- Hides a battery module's front wiring, lets the fan's air out, and comes off by hand.
- Datum: x from the middle, z up from the front plate's underside (the cover's own is at z −1), depth forward from the front plate.
- Four studs at x ±240, z 28 and 200: 6 mm neck, sprung 6.9 mm bulb, seat at depth 16. Each lets go at 20 N. The right pair may be 1.4 mm out sideways.
- Fan: 120 mm square at x 0, z 114, 25 deep, with 9,100 mm² of open ring. No 12 mm finger may reach it.
- Terminal caps reach depth 41.8.
- Links and cables, 22 mm wide and out to depth 39, leave upward or downward at x −186 and −115.5.
- Side grips, z 79 to 149, out to depth 30, stay reachable.
- A 9.5 mm earth receptacle plugs on near x 218, z 25.
- Module pitch: 530.5 × 250 mm. 32,000 a year.

Air has to get out where a finger can't get in, so the grille has slots 4.5 mm wide. It is taller than the fan: 21 rows of about 465 mm² give 9,800 mm² open, slightly more than the fan's own ring. The cover is 54 mm deep, which leaves 27.8 mm in front of the fan for the air to spread over the slots.

It is stamped from 1.2 mm DC01, folded into a shallow box of 526 × 230 mm and powder-coated.

Four folded tabs snap over the studs. Their holes are 6.2 mm, between neck and bulb; the right pair are slots 9 mm long, which take up the 1.4 mm. It pulls off with 4 × 20 = 80 N, and a notch of 80 × 24 mm in the underside gives four fingers a hold.

Notches 30 mm wide and 46 mm deep pass the links and cables at top and bottom. A 9.5 mm tab takes the earth lead. It must be masked when the cover is coated, since the powder would insulate it.

The part in CadQuery (millimetres):

```python
"""Cover. The origin is the middle of its open back."""

import math
import cadquery as cq

FRONT_W, FRAME_W = 526, 520
SIDES = (-1, 1)
TUBE = 40
POST_X = (FRAME_W - TUBE) / 2
PLATE_H = 228
MID_Z = PLATE_H / 2
STUD_Z = [MID_Z + s * 86 for s in SIDES]
STUD_SEAT = 16
STUD_HOLE = 6.2
STUD_SLOT = 9
TERMINAL_X = {"plus": -186, "minus": -115.5}
COVER_H, COVER_R = 230, 2
COVER_D, COVER_T = 54, 1.2
GRILLE_W, GRILLE_ROWS, GRILLE_ROW_PITCH = 129, 21, 9.75
SLOT_L, SLOT_W, SLOT_PITCH = 17.5, 4.5, 21
HANG_HOLE, HANG_AT = 3, (255.5, 108)
CREASE, CREASE_PITCH, CREASE_DEPTH = (1.6, 198), 137, 0.4
SLIT_W, SLIT_PITCH = 1.5, 166
GRIP_H, GRIP_D = 110, 30
CABLE_NOTCH, CLIP_W = (30, 46), 20
HAND_NOTCH, HAND_NOTCH_X = (80, 24), 150
EARTH_TAB, EARTH_TAB_Z = (12, 9.5), 25  # flat tab 9.5 x 1.2, DIN 46244


def span(middle, size):
    return middle - size / 2, middle + size / 2


def block(xs, ys, zs):
    """A box between pairs of coordinates."""
    middle = tuple(sum(pair) / 2 for pair in (xs, ys, zs))
    return cq.Workplane("XY", origin=middle).box(*(abs(b - a) for a, b in (xs, ys, zs)))


STUDS = [(s * POST_X, z) for s in SIDES for z in STUD_Z]


def grille_slots():
    """(x, z, length) of each slot: staggered rows, whose end slots run out to the grille's edges."""
    slots = []
    for row in range(GRILLE_ROWS):
        z, count = (row - (GRILLE_ROWS - 1) / 2) * GRILLE_ROW_PITCH, 5 - row % 2
        start = (count + 1) / 2 * SLOT_PITCH - SLOT_L / 2
        slots += [((k - (count - 1) / 2) * SLOT_PITCH, z, SLOT_L) for k in range(count)]
        slots += [(s * (start + GRILLE_W / 2) / 2, z, GRILLE_W / 2 - start) for s in SIDES]
    return slots


t, bend = COVER_T, COVER_R + COVER_T
x, z = (FRONT_W - t) / 2, (COVER_H - t) / 2
clip, flange = -STUD_SEAT - t / 2, (bend + 0.5 - COVER_D, 0)
slots = grille_slots()

# the front with its long folds, then with its short folds
width, height = span(0, FRONT_W - 2 * bend), span(0, COVER_H - 2 * bend)
long_folds = (
    block(width, (-COVER_D, 0), span(0, COVER_H)).edges("|X and <Y").fillet(bend)
    .cut(block(width, (t - COVER_D, 0), span(0, COVER_H - 2 * t)).edges("|X and <Y").fillet(COVER_R))
)
short_folds = (
    block(span(0, FRONT_W), (-COVER_D, 0), height).edges("|Z and <Y").fillet(bend)
    .cut(block(span(0, FRONT_W - 2 * t), (t - COVER_D, 0), height).edges("|Z and <Y").fillet(COVER_R))
)
cover = long_folds.union(short_folds)

for s in SIDES:
    cover = (
        cover
        .union(block(span(0, FRONT_W - 2 * t - 0.4), flange, span(s * z, t)))  # the flanges close the corners
        .union(block(span(s * x, t), flange, span(0, COVER_H - 2 * t - 0.4)))
        .cut(block(span(s * x, 2 * t), (-GRIP_D, 0), span(0, GRIP_H)))  # way to the handle
    )
for at in TERMINAL_X.values():  # ways for links and cables
    cover = cover.cut(block(span(at, CABLE_NOTCH[0]), (-CABLE_NOTCH[1], 0), span(0, 2 * COVER_H)))
# four fingers pull it off here
cover = cover.cut(block(span(HAND_NOTCH_X, HAND_NOTCH[0]), (-HAND_NOTCH[1], 0), span(-z, 2 * t)))

# tabs that snap on the studs
tab_end = STUD_Z[1] - MID_Z - 7
top_tab = (
    cq.Workplane("YZ")
    .moveTo(clip - 8, z - t / 2)
    .lineTo(clip - t / 2 - COVER_R, z - t / 2)
    .tangentArcPoint((clip - t / 2, z - t / 2 - COVER_R), relative=False)
    .lineTo(clip - t / 2, tab_end)
    .lineTo(clip + t / 2, tab_end)
    .lineTo(clip + t / 2, z + t / 2 - bend)
    .tangentArcPoint((clip + t / 2 - bend, z + t / 2), relative=False)
    .lineTo(clip - 8, z + t / 2)
    .close()
    .extrude(CLIP_W / 2, both=True)
)
bottom_tab = top_tab.mirror("XY")
for at, high in STUDS:
    s = math.copysign(1, high - MID_Z)
    tab = top_tab if s > 0 else bottom_tab
    cover = (
        cover
        .cut(block(span(at, CLIP_W + 3), (clip - 4, 0), span(s * z, 2 * t)))
        .union(tab.translate((at, 0, 0)))
    )
cover = cover.union(
    block((POST_X - CLIP_W / 2 - EARTH_TAB[0], POST_X), span(clip, t), span(EARTH_TAB_Z - MID_Z, EARTH_TAB[1]))
)  # for its earth lead

# rounds the sharp corners of the sheet: at the open back, in the notches and on the tabs
corner_y = (0, clip, -GRIP_D, -CABLE_NOTCH[1], -HAND_NOTCH[1])
cover = (
    cover.edges()
    .filter(lambda e: e.geomType() == "LINE" and abs(e.Length() - t) < 1e-4
            and any(abs(e.Center().y - y) < 1e-4 for y in corner_y))
    .fillet(1)
)

# the left studs place it; slots on the right take up the welded frame's width
stud_holes = (
    cq.Workplane("XZ", origin=(0, clip, 0))
    .pushPoints([(-POST_X, high - MID_Z) for high in STUD_Z])
    .circle(STUD_HOLE / 2)
    .pushPoints([(POST_X, high - MID_Z) for high in STUD_Z])
    .slot2D(STUD_SLOT, STUD_HOLE)
    .extrude(t, both=True)
)
cover = cover.cut(stud_holes)

grille = cq.Workplane("XZ", origin=(0, -COVER_D, 0))
for length in sorted({slot[2] for slot in slots}):
    grille = grille.pushPoints([slot[:2] for slot in slots if slot[2] == length]).slot2D(length, SLOT_W)
grille = (
    grille.pushPoints([(s * HANG_AT[0], -s * HANG_AT[1]) for s in SIDES])  # it hangs by these to be coated
    .circle(HANG_HOLE / 2)
    .extrude(-t)
)
cover = cover.cut(grille)

# slits in the long folds
slits = (
    cq.Workplane("XZ", origin=(0, -COVER_D, 0))
    .rarray(SLIT_PITCH, COVER_H, 2, 2)
    .box(SLIT_W, 2 * bend + 2, 2 * bend + 2)
)
cover = cover.cut(slits)

# a crease on each side of the grille
creases = (
    cq.Workplane("ZX", origin=(0, -COVER_D, 0))
    .pushPoints([(0, s * CREASE_PITCH / 2) for s in SIDES])
    .rect(CREASE[1] + 2 * CREASE_DEPTH, CREASE[0] + 2 * CREASE_DEPTH)
    .extrude(CREASE_DEPTH, taper=45)
)
cover = cover.union(creases.translate((0, t, 0))).cut(creases)

result = cover
```
